The dirt bin of a robot vacuum cleaner works under suction, and air that leaks in under its cover is lost at the floor. This part closes that joint.

- Bin rim: 97.7 x 148.7 mm outside, corner radius 7.5 mm, wall 1.5 mm thick.
- With the cover shut, 1.4 mm remains between the rim's top and the cover's flat underside.
- A rib on the cover stands 3 mm inside the rim's outer edge, all round.
- It stays on the cover when the bin is opened.
- Suction up to 800 Pa. The cover is held by one light plastic catch, so the closing force should stay below 5 N.
- Dust and hair; opened after most runs. 50,000 a year.

A single light catch rules out solid rubber, so I use soft open-cell polyurethane foam with an airtight skin. It is 2 mm thick and closes to 1.4 mm, a squeeze of 30 %, which also takes up warp in the two mouldings.

The foam presses with 4 kPa at 40 %. The rim touches it over about 475 x 1.5 mm = 710 mm², so the catch holds less than 3 N. Suction then pulls the cover down further. Bare foam would not close the joint, though: its cells stay open at a squeeze of 30 %, and the way through them over the rim is only 1.5 mm long, with a section of 475 x 1.4 mm = 665 mm². Air that seeps through at just 1 m/s takes 0.7 of the fan's 5 litres a second, and ordinary open-cell foam passes more than that at 800 Pa. So the foam has a skin of about 0.05 mm of soft polyurethane, sprayed in several coats, until no cell is open, over its lower face and its inner edge while it lies on the adhesive's liner, before the outer edge is cut. So thin a skin hardly stiffens it. The outer edge stays bare, so that the foam can breathe: the rim takes 1.5 x 0.6 mm of its section of 3.1 x 2 mm, or 15 %, and air shut in there would press back with up to 17 kPa, which is 12 N over the rim.

The frame is a flat ring about 3 mm wide. Its inner edge follows the cover's rib, which locates it during gluing, and its outer edge reaches 0.1 mm past the rim. It is die-cut in one piece from self-adhesive sheet, so there is no joint to leak.

CAD program (CadQuery, mm):

```python
"""Cover seal."""

from math import radians, tan
import cadquery as cq

DRAFT = 0.5
BAY_R = 7.5
BIN, BIN_Z, BIN_TOP = (-40.9, 55.9, -73.9, 73.9), 14, 66.9
SEAL_T = 2
SEAL_W = 3
SLOPE = tan(radians(DRAFT))


def oblong(x0, x1, y0, y1, radius, grow=0):
    return (
        cq.Workplane("XY", origin=((x0 + x1) / 2, (y0 + y1) / 2, 0))
        .box(x1 - x0 + 2 * grow, y1 - y0 + 2 * grow, SEAL_T, centered=(True, True, False))
        .edges("|Z")
        .fillet(radius + grow)
    )


def bin_rim(inset):
    return oblong(*BIN, BAY_R - 0.5, (BIN_TOP - BIN_Z) * SLOPE - inset)


# An airtight skin, not drawn, covers the lower face (z = 0) and the inner edge; the outer edge stays bare
seal = bin_rim(-0.1).cut(bin_rim(SEAL_W))

result = seal
```
